The job is a small toothed wheel that a three-year-old spins with a finger on a toy bench.

It runs on a 12 mm wooden bolt, which is the datum. It has to mesh in two places:
- with a large wheel 55.5 mm away: 14 teeth, tips at 39.6 mm radius, roots at 32.5, flanks crowned to 18 mm radius;
- with a second piece of this same design on the next bolt hole, 37.5 mm away.

Either wheel may drive. The small one should turn visibly faster than the large one, about 1.3 to 1.6 times. Loads are a finger's push; the axle play is generous. The colour should be bright. The layer is 5 mm thick. Two per set, 40,000 a year.

Ten teeth against fourteen give 1.4 to one. The two centre distances then set the radii. Tips at 22.5 mm clear the large wheel's roots by 0.5 mm, and roots at 13.9 clear its tips by 2.0. With its twin at 37.5 mm, tip and root are 1.1 mm apart.

The large wheel's teeth are spaced more widely than these, so the teeth here are slim, with straight flanks that leave room for the mismatch. Tips are rounded to 1.5 mm and roots to 3, which a 4 mm cutter can follow. Whether the pair runs smoothly when this wheel drives depends on the paint's friction and has to be tested.

The eye is 13 mm, free on the bolt, and 7.4 mm of wood is left between eye and roots. I make it from 5 mm plywood, because solid wood would lose the teeth that lie across its grain. It is routed, tumbled and painted.

The model, in CadQuery:

```python
"""Yellow gear."""

from math import cos, radians, sin
import cadquery as cq

PLY = 5
BOLT_EYE = 13
SMALL_GEAR = (10, 32, 10, 3)
TIP_R = 1.5


def polar(r, angle, centre=(0, 0)):
    return centre[0] + r * cos(radians(angle)), centre[1] + r * sin(radians(angle))


def gear(teeth, point, notch, root_r, eye):
    """A star with rounded points and notches, and straight flanks."""
    corners = [polar(notch if i % 2 else point, i * 180 / teeth) for i in range(2 * teeth)]
    middle = (point + notch) / 2
    star = (
        cq.Sketch()
        .polygon(corners + corners[:1])
        .vertices()
        .filter(lambda v: v.Center().Length < middle)
        .fillet(root_r)
        .reset()
        .vertices()
        .filter(lambda v: v.Center().Length > middle)
        .fillet(TIP_R)
        .reset()
        .circle(eye / 2, mode="s")
    )
    return cq.Workplane("XY").placeSketch(star).extrude(PLY)


result = gear(*SMALL_GEAR, BOLT_EYE)
```
